A belt runs along the side of a welding robot's forearm, and this part guards it and keeps out dust, splashes and spatter (IP54); 500 a year are needed, and fitters remove it to change the belt. Taking the wrist's bend axis on the machined side face as datum, the face has a round nose of 55 mm radius about it, rises to 104 mm and ends 316 mm back; a 42 mm pulley on the datum stands 24 mm out, the motor shaft 181 mm back and 59 mm up stands 25 mm out, and M4 threads lie 303 back and 88 up, 126 back and 83 up, 14 ahead and 47 up, 303 back and 28 up, and 142 back and 4 below. The forearm rolls close past the upper arm, so nothing may stand more than 32 mm off the face.

There are only 7 mm between the motor shaft and the space the upper arm needs. The cover's inside lies 26 mm off the face, 1 mm past the shaft, and with a 3 mm roof the outside is at 29 mm.

The outline follows the face, round the nose and up along the top. The sides lean in by 19°, far more than a mould needs, and the upper edge is rounded 13 mm. That takes off the outer corner, which swings widest when the forearm rolls.

V0-grade ABS does not keep burning under spatter, and a two-plate mould gives the curved shell and its screw seats together. A flange would not fit on the face, so the five screws sit in wells of about 11 mm, with bosses inside. Their 5.76 mm holes hold steel sleeves, which take the clamping force. The rim stays 1.4 mm off the face and squeezes a 2 mm foam strip.

The model, in build123d:

```python
"""Right forearm cover. X points forward, Z up, and Y runs along the wrist's bend axis; the forearm's side face lies at y = -80, and the cover stands out from it toward -Y."""

import functools
import math
from build123d import *

DRAFT = 1.5
COVER_WALL = 3
FOAM_GAP = 1.4
LOBE_R = 55
FORE_HALF = 80
FORE_PROFILE = [(0, 0, LOBE_R), (-235, -346, 450), (-302, 88, 14), (-305, 25, 11), (-290, -335, -349)]
FORE_COVER = [(0, 0, LOBE_R), FORE_PROFILE[1], (-292, 78, 24), (-292, 38, 24), FORE_PROFILE[4]]
FORE_COVER_TOP, FORE_COVER_SCREWS = 109, [(-303, 88), (-126, 83), (14, 47), (-303, 28), (-142, -4)]
WAY = {"X": Vector(1, 0, 0), "Y": Vector(0, 1, 0), "Z": Vector(0, 0, 1)}


def level(axis, a):
    return {"X": Plane.YZ.offset(a), "Y": Plane.XZ.offset(-a), "Z": Plane.XY.offset(a)}[axis]


def spot(axis, a, at=(0, 0)):
    return Vector({"X": (a, *at), "Y": (at[0], a, at[1]), "Z": (*at, a)}[axis])


def outline(circles, inset=0):
    """The wire drawn taut round circles (u, v, r), listed anticlockwise; a negative r is a hollow bend."""
    circles = [(Vector(u, v), r - inset if r < 0 else max(r - inset, 0.2)) for u, v, r in circles]
    if len(circles) == 1:
        return Wire.make_circle(circles[0][1], Plane(circles[0][0]))
    normals = [math.atan2((q - p).Y, (q - p).X) - math.acos((r - s) / (q - p).length) for (p, r), (q, s) in zip(circles, circles[1:] + circles[:1])]
    on = lambda k, t: circles[k][0] + Vector(math.cos(t), math.sin(t)) * circles[k][1]
    edges = []
    for k, out in enumerate(normals):
        into = normals[k - 1]
        sweep = (out - into) % math.tau - math.tau * (circles[k][1] < 0)
        edges += [Edge.make_three_point_arc(on(k, into), on(k, into + sweep / 2), on(k, out)), Edge.make_line(on(k, out), on((k + 1) % len(circles), out))]
    return Wire(edges)


def rod(d, axis, a, b, at=(0, 0)):
    return Solid.make_cylinder(d / 2, abs(b - a), Plane(spot(axis, min(a, b), at), z_dir=WAY[axis]))


def slab(circles, axis, widest, *ends, edge=0, draft=DRAFT, inset=0):
    """An outline drawn with draft from its widest level to one end or to both, with rounded edges there."""
    levels = sorted((widest, *ends))
    solid = Solid.make_loft([level(axis, a) * outline(circles, inset + abs(a - widest) * math.tan(math.radians(draft))) for a in levels], ruled=True)
    rim = [e for e in solid.edges() if any(all(abs((e @ t).dot(WAY[axis]) - a) < 1e-4 for t in (0, 0.5, 1)) for a in ends)]
    return solid.fillet(edge, rim) if edge else solid


def onward(a, b, by):
    return math.copysign(by, b - a)


COVER_SEAT = 4
COVER_SLEEVE = 5.8


def sleeve_holes(axis, face, way, screws):
    return [rod(COVER_SLEEVE - 0.04, axis, face - way, face + way * (COVER_SEAT + 1), p) for p in screws]


def notched(skin, room, axis, face, top, screws):
    """Sinks a pocket for each screw head into a cover, with a boss round it inside."""
    way = onward(face, top, 1)
    pockets = [slab([(*p, 5.4)], axis, top + way, face + way * COVER_SEAT, draft=1) for p in screws]
    bosses = [slab([(*p, 8.4)], axis, top + way, face - 2 * way, draft=1) for p in screws]
    return skin.cut(*pockets), room.cut(*bosses), sleeve_holes(axis, face, way, screws)


@functools.cache
def forearm_cover_form(way):
    rim, top = way * (FORE_HALF + FOAM_GAP), way * FORE_COVER_TOP
    skin = slab(FORE_COVER, "Y", rim, top, edge=13, draft=19)
    room = slab(FORE_COVER, "Y", rim - way, top - way * COVER_WALL, edge=10, draft=19, inset=COVER_WALL - 0.2)
    return notched(skin, room, "Y", way * FORE_HALF, top, FORE_COVER_SCREWS)


def shelled(skin, room, holes):
    with BuildPart() as cover:
        add(skin)
        add(room, mode=Mode.SUBTRACT)
        add(holes, mode=Mode.SUBTRACT)
    return cover.part


result = shelled(*forearm_cover_form(-1))
```
